This plate holds a disc player's spindle motor and swinging laser arm in line, floating on rubber. Datum: spindle axis (x right, y back), z above the shelf, mm.

- Mounts: x ±51, y −26 and 77; grooves 15 in diameter, 3 wide, from z 54, entered from the sides
- Motor, hung below z 54: 6 mm collar, M2 screws at x ±8.5
- Arm: pivot at 34, 40.5, reach 34, swinging 33 degrees either side of −x; its 14 mm head passes up through the plate. A 3 mm ball, centre z 53.5, bears the pivot upwards with 1 N
- Spring plate under the arm: top face z 37.4, M3 screws at x 34, y 18.5 and 62.5; at x 27.5 a locating hole of 2.05 at y 18.5 and a slot, 2.05 wide and 2.65 long in y, at y 62.5
- Arm's magnet, glued under the plate: 4.2 thick, 11 to 24 from the pivot, 70 degrees either side of +x. The arm's tail, z 43 to 46, ends each swing against the posts for the M3 screws, 6.9 thick there
- Room: rails at x ±64.2; a fixed block from y 75.8 back, x ±30; the floor below is open only for x ±62, y −16 to 68.5

Yearly need 20,000.

Spindle and pivot must keep their distance and stay parallel, so one rigid piece carries both: die-cast A380 aluminium, with the motor holes and ball seat machined afterwards.

The plate is 3 mm thick to suit the mounts and 123 x 124 mm, which leaves 2.7 mm to each rail. A notch at the back clears the fixed block. The mounts snap in through necks of 13.8 mm into 15 mm seats.

The head sweeps through a curved opening 16.6 mm wide, 1.3 mm clear on each side. The ball sits in a 90 degree cone, which centres it without play under its 1 N.

Two posts, 7.2 mm thick at the root, reach down to z 37.4 for the spring plate. Beside each stands a lug with a 2 mm pin, 0.8 mm long. The pins place the spring plate, and with it the lower end of the pivot, because screws in clearance holes would let the arm lean. Two ribs, 3 mm deep, run along the underside.

The walls of the curved opening, the mount seats and their necks would drag on the die if they were straight, so they have 2 degrees of draft, 0.1 mm a side over their 3 mm. They widen upward, because the die's upper half also forms the plate's edge, into which the seats open. The widths above hold at the underside; at the top a seat is 15.2 mm wide and its neck 14.0 mm, which the rubber takes up.

CAD program (CadQuery, mm):

```python
"""Deck plate."""

import math
import cadquery as cq

CAST_DRAFT = 1  # degrees
MOTORS = {"spindle": (24.4, 12.3, 2), "loading": (32, 19.5, 2.5)}  # diameter, length, thread
MOTOR_SCREWS = [(-8.5, 0), (8.5, 0)]
MOTOR_HOLES = {name: {6.1: [(0, 0)], screw + 0.2: MOTOR_SCREWS} for name, (*_, screw) in MOTORS.items()}
DECK_Z = 54
DECK_T = 3
OPENING_DRAFT = 2  # degrees, for the openings left as cast
OPENING_SPREAD = 2 * DECK_T * math.tan(math.radians(OPENING_DRAFT))  # they are this much wider at the plate's top
DECK = (-61.5, 61.5, -36.5, 87.5)
MOUNTS = [(x, y) for x in (-51, 51) for y in (-26, 77)]
MOUNT_D = 15
REACH = 34
SWING = 33
PIVOT = (34, 40.5)
PIVOT_PLATE_Z = 37.4
PIVOT_POSTS = [(PIVOT[0], PIVOT[1] + s * 22) for s in (-1, 1)]
PIVOT_LUGS = [(x - 6.5, y) for x, y in PIVOT_POSTS]
LUG_D = 2
BALL_D = 3


def middle(rect):
    return (rect[0] + rect[1]) / 2, (rect[2] + rect[3]) / 2


def polar(r, degrees):
    return r * math.cos(math.radians(degrees)), r * math.sin(math.radians(degrees))


def level(z):
    return cq.Workplane("XY", origin=(0, 0, z))


def block(rect, start, end, taper=0):
    """Rectangle extruded from start to end; it narrows on the way."""
    return (
        level(start)
        .moveTo(*middle(rect))
        .rect(rect[1] - rect[0], rect[3] - rect[2])
        .extrude(end - start, taper=taper)
    )


def rounds(points, d, start, end, taper=0):
    """Circles extruded from start to end; they narrow on the way."""
    return level(start).pushPoints(points).circle(d / 2).extrude(end - start, taper=taper)


def arc_outline(r, width, half, z):
    """Outline of a round-ended slot about the pivot, on its -x side."""
    inner, outer = r - width / 2, r + width / 2
    first, last = 180 - half, 180 + half
    (x1, y1), (x2, y2) = polar(r, first), polar(r, last)
    (dx1, dy1), (dx2, dy2) = polar(width / 2, first - 90), polar(width / 2, last + 90)
    return (
        cq.Workplane("XY", origin=(*PIVOT, z))
        .moveTo(*polar(outer, first))
        .threePointArc((-outer, 0), polar(outer, last))
        .threePointArc((x2 + dx2, y2 + dy2), polar(inner, last))
        .threePointArc((-inner, 0), polar(inner, first))
        .threePointArc((x1 + dx1, y1 + dy1), polar(outer, first))
        .close()
        .val()
    )


def arc_slot(r, width, half):
    """Slot through the plate; it widens upward."""
    low = arc_outline(r, width, half, DECK_Z)
    top = arc_outline(r, width + OPENING_SPREAD, half, DECK_Z + DECK_T)
    return cq.Workplane(obj=cq.Solid.makeLoft([low, top], True))


def make_deck_plate():
    left, right, front, back = DECK
    deck = (
        level(DECK_Z)
        .moveTo(left + 10, front)
        .lineTo(right - 10, front)
        .tangentArcPoint((10, 10))
        .lineTo(right, back - 10)
        .tangentArcPoint((-10, 10))
        .lineTo(40.5, back)
        .lineTo(40.5, 72.5 + 5)
        .tangentArcPoint((-5, -5))
        .lineTo(-40.5 + 5, 72.5)
        .tangentArcPoint((-5, 5))
        .lineTo(-40.5, back)
        .lineTo(left + 10, back)
        .tangentArcPoint((-10, -10))
        .lineTo(left, front + 10)
        .tangentArcPoint((10, -10))
        .close()
        .extrude(DECK_T, taper=CAST_DRAFT)
    )

    deck = deck.cut(arc_slot(REACH, 16.6, SWING))
    # the grommets snap in from the side
    deck = deck.cut(rounds(MOUNTS, MOUNT_D + OPENING_SPREAD, DECK_Z + DECK_T, DECK_Z, OPENING_DRAFT))
    deck = deck.cut(
        level(DECK_Z + DECK_T)
        .pushPoints([(1.2 * x, y) for x, y in MOUNTS])
        .rect(20, MOUNT_D - 1.2 + OPENING_SPREAD)
        .extrude(-DECK_T, taper=OPENING_DRAFT)
    )

    deck = deck.union(rounds(PIVOT_POSTS, 7.2, DECK_Z, PIVOT_PLATE_Z, CAST_DRAFT))
    for x, y in PIVOT_LUGS:
        deck = deck.union(block((x - 2, PIVOT[0], y - 1.8, y + 1.8), DECK_Z, PIVOT_PLATE_Z, CAST_DRAFT))
    deck = deck.union(rounds(PIVOT_LUGS, LUG_D, PIVOT_PLATE_Z, PIVOT_PLATE_Z - 0.8, CAST_DRAFT))

    ribs = block((-58, -55, -12, 64), DECK_Z, DECK_Z - 3, 3).union(
        block((-58, -20, -13, -10), DECK_Z, DECK_Z - 3, 3)
    )
    return (
        deck.union(ribs)
        .edges(cq.selectors.BoxSelector((-58.5, -13.5, DECK_Z - 0.1), (-19.5, 64.5, DECK_Z + 0.1)))
        .fillet(0.8)
    )


SEAT = BALL_D / math.sqrt(2) - 0.5

deck = make_deck_plate().cut(rounds(PIVOT_POSTS, 3, PIVOT_PLATE_Z, PIVOT_PLATE_Z + 7))
for d, points in MOTOR_HOLES["spindle"].items():
    deck = deck.cut(rounds(points, d, DECK_Z, DECK_Z + DECK_T))
deck = deck.cut(rounds([PIVOT], 1, DECK_Z, DECK_Z + DECK_T))
# seat of the upper ball
deck = deck.cut(
    cq.Workplane(obj=cq.Solid.makeCone(SEAT, 0, SEAT, cq.Vector(*PIVOT, DECK_Z), cq.Vector(0, 0, 1)))
)

result = deck
```
